Halfway up a delivery robot, one level part carries the goods bay above and the electronics below. Origin: the body's axis; y to the rear.

- Stands on four 20 mm profiles at (±145, ±98) and carries four more at (±149, ±64), all with M5 screws; 120 N on each upper one over bumps.
- Four spacers, 12 mm thick, M5, at (±172, -62) and (±120, 135).
- Bay liner with 10 kg of goods on top; 2.9 mm screws from below at (±74, -138) and (±100, 91). A moulding stub sticks down at (0, -22).
- Hung below: computer, M3 at (±81, -10) and (±81, -80); radio, M3 at (±46, -142); camera, M4 at (±18, 138).
- Shell tabs above and below, M4 bolts through at (±172.5, ±11). Front shield, M4 at (±80, -167); its inner face has a radius of 196.5 mm.
- Cables rise through 28 mm grommets for 4 mm sheet at (±80, 140).
- 2,000 a year.

All the neighbours meet on one level, so a flat disc with holes is enough, and it needs no bending.

The outermost seats are the front spacers, whose rims reach 189 mm from the axis. The shield's inside is at 196.5 mm. A radius of 192 mm covers the first and clears the second.

The profiles above stand 34 mm off those below, so their load bends the plate. Counting only 40 mm of width, 120 N x 34 mm / 107 mm³ = 38 MPa at 4 mm thickness. For 5052-H32 that is light, and 4 mm also suits the grommets and gives M4 threads more than five turns.

Computer, radio, camera and shield are screwed into threads in the plate, which saves nuts that would lie out of reach under the liner. A 12 mm hole clears the liner's stub, so the liner lies flat.

Outline and openings are laser-cut, threads are tapped in a jig, and the plate is anodised. Aluminium keeps weight down at this height.

The model, in build123d:

```python
"""Bay floor."""

from build123d import *

DECK_T = 4
LOWER_UPRIGHT, UPPER_UPRIGHT = (145, 98), (149, 64)
FLOOR_R = 192
SPACERS = ((172, -62), (-172, -62), (120, 135), (-120, 135))
TAB_HOLES = 11
TAB_FOOT = 34
FLARE_TAB_X = 206.5
SHIELD_LUG = (80, -167)
GROMMET_HOLE = 28
RISER_GROMMET = (80, 140)
COMPUTER_AT = (0, -45)
COMPUTER_HOLES = (81, 35)
RADIO_AT = (0, -142)
RADIO_HOLES = 46
CAMERA_FOOT = (18, 138)
BAY_BOSSES = ((74, -138), (100, 91))
TRAY_Y = -22
LINER_GATE, GATE_RELIEF = (0, TRAY_Y), 12  # a hole in the bay floor clears the gate's stub
CLEAR = {2: 2.4, 3: 3.4, 4: 4.5, 5: 5.5, 6: 6.6}  # ISO 273 clearance holes
SIDES = (1, -1)


def pair(x, y):
    return [(x, y), (-x, y)]


def four(x, y, about=(0, 0)):
    return [(about[0] + i * x, about[1] + j * y) for j in SIDES for i in SIDES]


def holes(points, diameter):
    """Round holes in the sketch that is being drawn."""
    with Locations(*points):
        Circle(diameter / 2, mode=Mode.SUBTRACT)


LINER_SCREWS = [p for at in BAY_BOSSES for p in pair(*at)]
RADIO_SCREWS = pair(RADIO_HOLES, RADIO_AT[1])

with BuildPart() as plate:
    with BuildSketch():
        Circle(FLOOR_R)
        holes(pair(*RISER_GROMMET), GROMMET_HOLE)
        holes([*four(*LOWER_UPRIGHT), *four(*UPPER_UPRIGHT), *SPACERS], CLEAR[5])
        holes(four(FLARE_TAB_X - TAB_FOOT, TAB_HOLES), CLEAR[4])
        holes(LINER_SCREWS, CLEAR[3])
        holes([LINER_GATE], GATE_RELIEF)
        holes(four(*COMPUTER_HOLES, COMPUTER_AT) + RADIO_SCREWS, 3)
        holes(pair(*CAMERA_FOOT) + pair(*SHIELD_LUG), 4)
    extrude(amount=DECK_T)

result = plate.part
```
